- Supports the outer end of the knee pin on a gait trainer's leg.
- From the knee axis: two M8 bolts, 33 and 58 mm below, clamp the plate to the shank over a 2 mm packer. The pin is 12 mm across, with a nut outside the plate.
- The thigh's end turns just inboard of the plate. The shank and thigh are 25 mm deep, fore and aft.
- The opposite plate is fixed to the shank and carries the drive. This one must come off, and must line up with the pin when it goes back. The thigh's end, 53.6 mm wide over its bushes, enters from above between the two plates, which stand 54 mm apart.
- Load at the pin: about 1.5 kN, mostly from a 900 N user whose foot is 114 mm inboard of the shank.
- Make 600 a year, one shape for both legs.

Only the pin's outer end rests here, so the plate is simple: 8 mm S235, laser-cut, with three holes on its middle line. The load gives 1.5 kN / (12 × 8 mm) = 16 MPa between pin and hole, which leaves plenty in hand.

Lining up matters more than strength. The pin's hole is 12.1 mm and fits closely. The bolt holes are 8.5 mm and leave the M8 bolts some play. The plate goes on loosely, the pin finds its place through both plates, and then the bolts are tightened. Welding it would still let the thigh in from above, with 0.4 mm to spare, but would lose that adjustment, and the plate could no longer come off.

The outline tapers from a 17 mm radius at the top to 14 mm round the lower bolt. It reaches 25 mm above the axis and 72 below. It is flat and symmetrical fore and aft, so it serves either leg.

CAD program (build123d, mm):

```python
"""Outer knee plate."""

import math
from build123d import *

CLOSE_M8 = 8.5
PIN_D = 12
KNEE_HOLE = PIN_D + 0.1
KNEE_T = 8
KNEE_BOLTS = (-33, -58)
KNEE_PLATE_LOW = -72


def hull(*circles):
    """The outline that wraps circles (u, v, radius), given anticlockwise."""
    with BuildSketch() as outline:
        touching = []
        for (u0, v0, r0), (u1, v1, r1) in zip(circles, circles[1:] + circles[:1]):
            out = math.atan2(v1 - v0, u1 - u0) - math.acos((r0 - r1) / math.hypot(u1 - u0, v1 - v0))
            touching += [(u + r * math.cos(out), v + r * math.sin(out)) for u, v, r in ((u0, v0, r0), (u1, v1, r1))]
        Polygon(*touching, align=None)
        for u, v, r in circles:
            with Locations((u, v)):
                Circle(r)
    return outline.sketch


def holes(points, diameter):
    """Round holes in the sketch that is open."""
    with Locations(*points):
        Circle(diameter / 2, mode=Mode.SUBTRACT)


def knee_holes():
    holes([(0, 0)], KNEE_HOLE)
    holes([(0, z) for z in KNEE_BOLTS], CLOSE_M8)


with BuildPart() as plate:
    with BuildSketch(Plane.YZ):
        add(hull((0, 8, 17), (0, KNEE_PLATE_LOW + 14, 14)))
        knee_holes()
    extrude(amount=KNEE_T / 2, both=True)

result = plate.part
```
